Levelling feet at the left and right of a laboratory cabinet are to be hidden behind a cover on each side, which makes 1,200 covers a year. Measured inward from the cabinet's side face, back from its front and up from the floor, the cover hangs from a flat steel base at height 72 mm with M4 threads 23 mm in, 130 and 420 mm back; the cabinet is 550 mm deep. Two feet stand behind each cover, 45 mm in, 42 and 508 mm back, with pads 60 mm across on the floor and lock nuts under the base that come within 34.6 mm of the side face, and the only load is a knock from a shoe or a mop.

This cover hides the feet and carries no load, so 1.52 mm DC01 sheet is enough, laser cut and bent to a channel with three sides.

The top flange is 30 mm wide. It takes the two screws, 23 mm in, and ends 4.6 mm short of the feet's lock nuts. The wall is flush with the cabinet's side and 53 mm high, so it stops 19 mm above the floor and doesn't touch when the feet are screwed in a little to level the cabinet. A 10 mm lip along the bottom stiffens the long free edge against knocks and turns the cut edge inward; it stays 5 mm clear of the foot pads in plan.

At 548 mm long, the cover leaves 1 mm at each end of the cabinet. Its 4.5 mm holes lie equally far from both ends, so the same piece, turned round, fits the other side.

The part in OpenSCAD (millimetres):

```openscad
// Side shield, drawn in place on the cabinet's right: x = 0 is the cabinet's middle and x = HALF its side face,
// y runs back from its front and z up from the floor.

$fn = 96;

T16 = 1.52;
WIDTH = 800;
DEPTH = 550;
BOTTOM = 72;
HALF = WIDTH / 2;
SIDE_SHIELD_Z = 19;
LOWER_FLANGE = 10;
UPPER_FLANGE = 30;
eps = 0.01;

SHIELD_SCREWS = [for (y = [130, DEPTH - 130]) [HALF - 23, y, BOTTOM - T16]];


module drill(d, places, depth = 15) {
    for (p = places)
        translate(p - [0, 0, eps])
            cylinder(d = d, h = depth + eps);
}

// The rectangle through the centres of the bends, running on past the flanges.
module bend_centres() {
    translate([HALF - UPPER_FLANGE - 10, SIDE_SHIELD_Z + 2 * T16])
        square([UPPER_FLANGE + 10 - 2 * T16, BOTTOM - SIDE_SHIELD_Z - 4 * T16]);
}

// The section of the bent sheet, with an inside radius of T16.
module section() {
    difference() {
        offset(r = 2 * T16) bend_centres();
        offset(r = T16) bend_centres();

        // Ends of the upper and lower flanges
        translate([HALF - UPPER_FLANGE - 20, SIDE_SHIELD_Z - 1])
            square([20, BOTTOM - SIDE_SHIELD_Z + 2]);
        translate([HALF - UPPER_FLANGE - 20, SIDE_SHIELD_Z - 1])
            square([UPPER_FLANGE + 20 - LOWER_FLANGE, 10]);
    }
}

difference() {
    translate([0, DEPTH - 1, 0])
        rotate([90, 0, 0])
            linear_extrude(DEPTH - 2)
                section();
    drill(4.5, SHIELD_SCREWS);
}
```
